Design the piece that locks a clip-in stud into a rack rail and passes the nut's 390 N clamp to the rail. Datum: the rail's front face and the stud's axis.

The stud has a 6.2 shank and, on the rail, a flange 1.0 thick and 12 wide, from 1.2 on one side of the axis to 4.5 on the other. The shank meets the flange in a 0.8 radius. Behind the flange a block 8.9 wide, over the same 1.2 to 4.5, sits in the rail's square hole, 9.5 (9.2 to 9.89). On the 1.2 side, behind the face, is a keel 5.2 wide, 2.1 off the axis, with side catches 6.2 across that end in 45° flanks from 0.8 to 1.3 deep. Beyond it lies a sprung leg, 8.9 wide, its inner face 4.1 off the axis; block its inward travel. Its toe stands up to 2.0 in front of the rail.

Tightening draws the stud forward by up to 1.1. The piece must go on by hand and resist a 5 N pull. Sets sit 12.7 apart across the flange's width. Two-part moulds, no slides; 2,000,000 a year.

Blocking the leg takes something solid in the gap beside the keel, so two tapered prongs reach 2.8 behind the rail's face, their outer sides 3.8 off the axis at the root. Barbs near their tips spread by 0.34 each over the catches. The web between the prongs, 0.8 thick, is the spring, and polypropylene suits that flexing. The pull-off force still needs a test.

A channel 2.2 deep takes the 1.0 flange and leaves 1.2 for the draw. It is off centre like the flange, so the piece fits one way round. A pocket 9.5 wide clears the toe. The plate is 12.4 wide, inside the 12.7 spacing, and its 6.5 hole centres on the shank.

It is moulded along the hole. Channel and prongs open to the back, and a pin from the front forms the barbs through a groove with 3° walls, so no slide is needed. Polypropylene creeps under the clamp, so the nut may want retightening.

The model, in FreeCAD:

```python
"""Lock washer."""

from math import radians, tan
import FreeCAD as App
import Part
from FreeCAD import Vector

WASHER_DRAFT = 1
BLOCK_TOP = 4.5
BLOCK_BOTTOM = -1.2
KEEL_Z = -2.1
KEEL_W = 5.2
CATCH_W = 6.2
CATCH_TO = 0.8
CATCH_ANGLE = 45
CATCH_END = CATCH_TO + (CATCH_W - KEEL_W) / 2 / tan(radians(CATCH_ANGLE))
WASHER_H, WASHER_R, RIM_LEAD, PLAY = 14.6, 0.2, 0.3, 0.1
WASHER_T, WEB_T = 3.0, 0.8
WASHER_W, WASHER_HOLE, TOE_POCKET_W = 12.4, 6.5, 9.5
SINK_D, SINK_DEEP, SINK_ARC = 7.8, 0.4, 216
PRONG_L, PRONG_ROOT_Z, PRONG_TIP_Z, PRONG_TOP_Z, PRONG_R = 2.8, -3.8, -3.2, -1.5, 0.3
PRONG_SPAN, PRONG_TIP_SPAN, PRONG_LEAD_L, PRONG_LEAD_W = 8.5, 8.0, 0.8, 0.4
GROOVE_W, GROOVE_Z, GROOVE_DRAFT = CATCH_W + 2 * PLAY, KEEL_Z - PLAY, 3  # the mould's halves shut on each other along it
CHANNEL_DEEP = WASHER_T - WEB_T

ORIGIN = Vector(0, 0, 0)
X_AXIS, Y_AXIS, Z_AXIS = Vector(1, 0, 0), Vector(0, 1, 0), Vector(0, 0, 1)


def groove_lean(x):
    """How far the draft has opened each wall of the washer's groove at x."""
    return (CATCH_TO - x) * tan(radians(GROOVE_DRAFT))


def polygon_face(points):
    """Flat face inside the closed polygon through points."""
    return Part.Face(Part.makePolygon(points + points[:1]))


def fillet_nearest(shape, radius, point):
    """Fillet the edge whose middle is nearest to point."""
    edge = min(shape.Edges, key=lambda e: e.CenterOfMass.distanceToPoint(point))
    return shape.makeFillet(radius, [edge])


channel_low, channel_high, gap = BLOCK_BOTTOM - PLAY, BLOCK_TOP + PLAY, KEEL_W + 2 * PLAY

# A prong tapers seen from the side and from above; its tip is chamfered to ride up the catch
prong_plan = polygon_face([
    Vector(0, 0, 0),
    Vector(PRONG_L - PRONG_LEAD_L, gap / 2, 0),
    Vector(PRONG_L, gap / 2 + PRONG_LEAD_W, 0),
    Vector(PRONG_L, PRONG_TIP_SPAN / 2, 0),
    Vector(0, PRONG_SPAN / 2, 0),
    Vector(0, WASHER_W / 2, 0),
    Vector(-WEB_T, 0, 0),
]).extrude(Vector(0, 0, -WASHER_H / 2))
prong_plan = fillet_nearest(prong_plan, PRONG_R, Vector(0, PRONG_SPAN / 2, -WASHER_H / 4))
prong = polygon_face([
    Vector(0, 0, channel_low),
    Vector(0, 0, PRONG_ROOT_Z - PLAY),
    Vector(PRONG_L, 0, PRONG_TIP_Z),
    Vector(PRONG_L, 0, PRONG_TOP_Z),
]).extrude(Vector(0, WASHER_W / 2, 0))
prong = fillet_nearest(prong, 1.1, Vector(PRONG_L, WASHER_W / 4, PRONG_TIP_Z))
prong = fillet_nearest(prong, 0.5, Vector(PRONG_L, WASHER_W / 4, PRONG_TOP_Z))
prong = prong.common(prong_plan)


def plate_half(thickness):
    """One half of the plate, standing on the XZ plane and narrowing along +Y."""
    lean = thickness * tan(radians(WASHER_DRAFT))
    w, h = WASHER_W / 2, WASHER_H / 2
    half = Part.makeWedge(-w, 0, -h, -h + lean, -w + lean, w, thickness, h, h - lean, w - lean)
    return half.makeFillet(WASHER_R, [e for e in half.Edges if e.CenterOfMass.y > 0.001])


# Plate, drafted both ways from the middle of the web
web_middle = Vector(-CHANNEL_DEEP - WEB_T / 2, 0, 0)
plate_front = plate_half(WASHER_T - WEB_T / 2).rotated(ORIGIN, Z_AXIS, -90).translated(web_middle)
plate_back = plate_half(WEB_T / 2).rotated(ORIGIN, Z_AXIS, 90).translated(web_middle)
washer = plate_front.fuse(plate_back).removeSplitter()

# Two prongs, which fill the gap between block and leg, so that the hook cannot close enough to leave the rail
washer = washer.fuse(prong).fuse(prong.mirror(ORIGIN, Y_AXIS)).removeSplitter()


def channel_outline(x, lean):
    """Outline of the channel at x, where the draft has opened each wall by lean."""
    side = [
        ((WASHER_W + 1) / 2 + lean, channel_high + lean),
        ((WASHER_W + 1) / 2 + lean, channel_low - lean),
        (gap / 2 + lean, channel_low - lean),
        (gap / 2 + lean, PRONG_ROOT_Z + lean),
        (TOE_POCKET_W / 2 + lean, PRONG_ROOT_Z + lean),
        (TOE_POCKET_W / 2 + lean, PRONG_ROOT_Z - WASHER_H / 2 - lean),
    ]
    points = [Vector(x, y, z) for y, z in side + [(-y, z) for y, z in reversed(side)]]
    return Part.makePolygon(points + points[:1])


# Channel for the stud's flange: off centre, so the washer fits one way round
# Only the web joins the prongs, and it is their spring; the pocket under them takes the leg's toe
channel_l = CHANNEL_DEEP + PRONG_L
channel = Part.makeLoft([
    channel_outline(-CHANNEL_DEEP, 0),
    channel_outline(PRONG_L, channel_l * tan(radians(WASHER_DRAFT))),
], True, True)
rim_lead = polygon_face([
    Vector(0, -WASHER_W / 2, channel_high),
    Vector(0, -WASHER_W / 2, channel_high + RIM_LEAD),
    Vector(-RIM_LEAD, -WASHER_W / 2, channel_high),
]).extrude(Vector(0, WASHER_W, 0))
washer = washer.cut(channel).cut(rim_lead).removeSplitter()

# Hole, sunk to clear the shank's blend
hole = Part.makeCone(
    WASHER_HOLE / 2 + WEB_T * tan(radians(WASHER_DRAFT)),
    WASHER_HOLE / 2,
    WEB_T,
    Vector(-WASHER_T, 0, 0),
    X_AXIS,
)
sink = polygon_face([
    Vector(-CHANNEL_DEEP - SINK_DEEP, 0, 0),
    Vector(-CHANNEL_DEEP - SINK_DEEP, WASHER_HOLE / 2 - PLAY, 0),
    Vector(-CHANNEL_DEEP, SINK_D / 2, 0),
    Vector(-CHANNEL_DEEP, 0, 0),
]).revolve(ORIGIN, X_AXIS, SINK_ARC).rotated(ORIGIN, X_AXIS, 90 - SINK_ARC / 2)
washer = washer.cut(hole).cut(sink)

# Groove for the keel's catches: it leaves a barb at each prong's tip, and opens through the web
sections = []
for x, wide in ((-WASHER_T, GROOVE_W + 2 * groove_lean(-WASHER_T)), (CATCH_TO, GROOVE_W), (CATCH_END, gap)):
    high = groove_lean(x) - GROOVE_Z
    sections.append(Part.makePolygon([
        Vector(x, -wide / 2, -high),
        Vector(x, wide / 2, -high),
        Vector(x, wide / 2, 0),
        Vector(x, -wide / 2, 0),
        Vector(x, -wide / 2, -high),
    ]))
groove = Part.makeLoft(sections, True, True)

result = washer.cut(groove).removeSplitter()
Part.show(result)
```
